- Holds the left and right landing legs of a 90 kg drone at their distance, one brace in front and one behind.
- The legs are 28 mm tubes, 422 mm apart between centres where the brace meets them. They lean 5.5° inward toward the top.
- A two-part clamp on each leg grips the brace from near the leg out to 48 mm from the leg's centre. It is moulded to suit the brace.
- One M4 screw crosses each clamp and the brace, 36 mm from the leg's centre.
- Hard landing at 3 g, with friction of 0.5 at the feet: about 650 N along the brace, push or pull.
- People also lift by it: 500 N at the middle.
- Mud, spray and washing. 60,000 a year.

Lifting at the middle is the harder case. Between the screws, 350 mm apart, 500 N gives 500 × 350 / 4 = 43.8 N m. A round tube of 20 × 1.5 mm has a section modulus of 375 mm³, so the stress is 117 MPa, well below the 275 MPa yield of 6061-T6.

The landing load is small beside that. Each M4 bears on two 1.5 mm walls, and 650 N gives 54 MPa.

The tube is 376 mm long, so its ends stop 23 mm from the legs' centres, 8 mm clear of the leaning leg tubes at the upper edge, and the clamp still holds 25 mm of it. The cross holes are 4.5 mm and lie 13 mm from the ends. A straight sawn tube with two drilled holes needs no bending or welding. It is painted against the spray.

The model, in OpenSCAD:

```openscad
// Brace. The origin is at its middle, x runs along the tube and the screws cross it along y.

$fn = 96;

CLEAR_M4 = 4.5;  // ISO 273 clearance hole
SKID_D = 28;
SKID_WALL = 1.5;
SKID_X = 230;
SKID_SPLAY = 5.5;
BRACE_D = 20;
BRACE_Z = 212;
BRACE_GAP = 23;
TEE_SCREW = 36;
eps = 1;

// Where a brace meets a leg
tee_x = SKID_X - (BRACE_Z - SKID_D / 2) * tan(SKID_SPLAY);
BRACE_HALF = tee_x - BRACE_GAP;

module sleeve(d, bore, length) {
    difference() {
        cylinder(d = d, h = length, center = true);
        cylinder(d = bore, h = length + 2 * eps, center = true);
    }
}

module brace_holes() {
    for (k = [1, -1])
        translate([k * (BRACE_HALF + BRACE_GAP - TEE_SCREW), 0, 0])
            rotate([90, 0, 0])
                cylinder(d = CLEAR_M4, h = BRACE_D + 2 * eps, center = true);
}

difference() {
    rotate([0, 90, 0])
        sleeve(BRACE_D, BRACE_D - 2 * SKID_WALL, 2 * BRACE_HALF);
    brace_holes();
}
```
